- Striker of a child's bell: a ring turned by the thumb cocks it, and it flies out and hits the dome.
- Datum: top of the fixed post, 8 mm across, on the bell's axis. The striker is held there by a 3.5 mm screw, under the dome's centre.
- Ring: six ramps, 1 mm thick, rising from a floor 21.7 mm below the datum to 18.7 mm below. Each leads inward from 15 to 11.3 mm radius, then ends.
- Dome: inner wall at 16.7 mm radius.
- Hammer: a 3 mm rivet whose head stands 1.8 mm outward. It must rest clear of the dome.
- Thumb force at the ring: up to 5 N.
- Damp; many thousands of strokes. 20,000 a year.

One strip of 0.3 mm stainless spring steel (301) does the work of spring, pivot and hammer arm. It is stamped and bent once, and needs no plating.

A 12 mm round foot lies on the post. From it a 6 mm arm runs outward and turns down at 13.7 mm radius, with a 2 mm inside bend. The rivet sits in a 9 mm pad 12.5 mm below the datum, and at rest its head stays 1 mm off the dome, so the dome can ring on.

The tip hangs 20.7 mm down, overlapping the ramps by 2 mm. As it tilts, it bears on their top edges, 18.7 mm down. They push it in about 3 mm there, which takes roughly 1.5 N and stresses the arm to about 1.5 N × 19 mm / 0.09 mm³ = 320 MPa, modest for spring steel.

The tip is only 2 mm wide. Its corners reach 13.9 mm radius, where a 6 mm tip would reach 14.2 and come nearer the ramps' noses.

The model, in OpenSCAD:

```openscad
// Bell spring. z = 0 is the handlebar's axis, 39.5 mm below the datum (STEM_TOP).

$fn = 96;

BOWL_R = 18;
STEM_TOP = 39.5;
LEAF_T = 0.3;
LEAF_W = 6;
LEAF_FOOT = 12;
LEAF_HOLE = 3.6;
LEAF_X = 13.7;
LEAF_BEND = 2;
LEAF_TIP = 18.8;
TONGUE_W = 2;  // the leaf's tip is narrow, so that a ramp's nose passes well outside it
HAMMER_Z = 27;
HAMMER_HOLE = 3.1;
HAMMER_PAD = 9;
DOME_TOP = 43;

inner = LEAF_X - LEAF_T / 2;
outer = LEAF_X + LEAF_T / 2;
bend_outer = LEAF_BEND + LEAF_T;
eps = 0.01;

function arc(r, from, to, steps = 24) = [
    for (i = [0 : steps])
        let (a = from + (to - from) * i / steps)
            [inner - LEAF_BEND + r * cos(a), STEM_TOP - LEAF_BEND + r * sin(a)]
];

// Foot and arm, seen from above
module outline() {
    translate([0, 0, HAMMER_Z])
        linear_extrude(DOME_TOP)
            difference() {
                union() {
                    circle(d = LEAF_FOOT);
                    translate([0, -LEAF_W / 2])
                        square([BOWL_R, LEAF_W]);
                }
                circle(d = LEAF_HOLE);
            }
}

// Hammer pad and tongue, seen along x
module hammer_outline() {
    translate([inner - 1, 0, 0])
        rotate([90, 0, 90])
            linear_extrude(LEAF_T + 2) {
                translate([0, HAMMER_Z])
                    circle(d = HAMMER_PAD);
                translate([-TONGUE_W / 2, LEAF_TIP - eps])
                    square([TONGUE_W, HAMMER_Z - LEAF_TIP + eps]);
            }
}

// Bent strip, wider than the finished spring
module leaf() {
    rotate([90, 0, 0])
        linear_extrude(2 * LEAF_FOOT, center = true)
            polygon(concat(
                [[-LEAF_FOOT, STEM_TOP]],
                arc(LEAF_BEND, 90, 0),
                [[inner, LEAF_TIP], [outer, LEAF_TIP]],
                arc(bend_outer, 0, 90),
                [[-LEAF_FOOT, STEM_TOP + LEAF_T]]
            ));
}

module hammer_hole() {
    translate([LEAF_X, 0, HAMMER_Z])
        rotate([90, 0, 90])
            cylinder(d = HAMMER_HOLE, h = 2 * LEAF_T, center = true);
}

difference() {
    intersection() {
        leaf();
        union() {
            outline();
            hammer_outline();
        }
    }
    hammer_hole();
}
```
